In a small robot a soft lithium pouch, 20 x 27 mm in plan and 5.5 mm thick, with its upper edges rounded to 1.4 mm, lies close under a circuit board whose clipped leads end 1.5 mm above it. A connector also stands 0.75 mm from one of its 27 mm sides, from 3.6 to 9.6 mm off the middle of that side and from 4.6 mm below the pouch's top upward. This piece keeps leads and connector from wearing through the foil as the pouch swells by 0.55 mm; 500 a year.

Clearance is what the pouch needs most, so the guard must be tough and nearly without thickness. I choose self-adhesive polyester film of 0.1 mm, cut on a steel-rule die.

The main panel covers the top over the pouch's full 27 mm, with corners rounded to 1.6 mm. On the connector's side it ends where the rounded edge begins, except for a flap 10 mm wide. The flap runs from the middle of the side to 10 mm off it, and so spans the connector.

The flap follows the 1.4 mm edge and goes on 4 mm down the side, to 5.4 mm below the top. That is 0.8 mm past the connector's lower edge, and 0.1 mm short of the pouch's underside. Once swelling has lifted the film by 0.55 mm, the flap still reaches 0.25 mm past the edge, which is left for errors in cutting and laying. A straight part of 3 mm would leave bare foil facing the connector, over 0.2 mm at first and up to 0.75 mm when lifted. Film springs back from a bend this tight and would peel, so the flap is creased warm over a form first. It leaves 0.65 mm to the connector.

The part in CadQuery (millimetres):

```python
"""Cell guard."""

import math

import cadquery as cq

CELL_W = 20
CELL_L = 27  # the pouch, at its full thickness
CELL_R = 1.6
CELL_EDGE = 1.4  # radius of its upper edges
GUARD = (CELL_W - CELL_EDGE, CELL_L, 0.1)  # film between the pouch and the upper board's parts
GUARD_FLAP = (0, 10, 4)  # it goes on down the side at +x, past the connector: from y, to y, long below the edge

guard = (
    cq.Workplane("XY", origin=(-CELL_EDGE / 2, 0, 0))
    .box(*GUARD, centered=(True, True, False))
    .edges("|Z")
    .fillet(CELL_R)
)

# the flap's profile, from the centre of the pouch's rounded edge
outer = CELL_EDGE + GUARD[2]
c45 = math.cos(math.radians(45))
flap = (
    cq.Workplane("XZ", origin=(CELL_W / 2 - CELL_EDGE, GUARD_FLAP[1], -CELL_EDGE))
    .moveTo(0, CELL_EDGE)
    .lineTo(0, outer)
    .threePointArc((outer * c45, outer * c45), (outer, 0))
    .lineTo(outer, -GUARD_FLAP[2])
    .lineTo(CELL_EDGE, -GUARD_FLAP[2])
    .lineTo(CELL_EDGE, 0)
    .threePointArc((CELL_EDGE * c45, CELL_EDGE * c45), (0, CELL_EDGE))
    .close()
    .extrude(GUARD_FLAP[1] - GUARD_FLAP[0])
)

result = guard.union(flap)
```
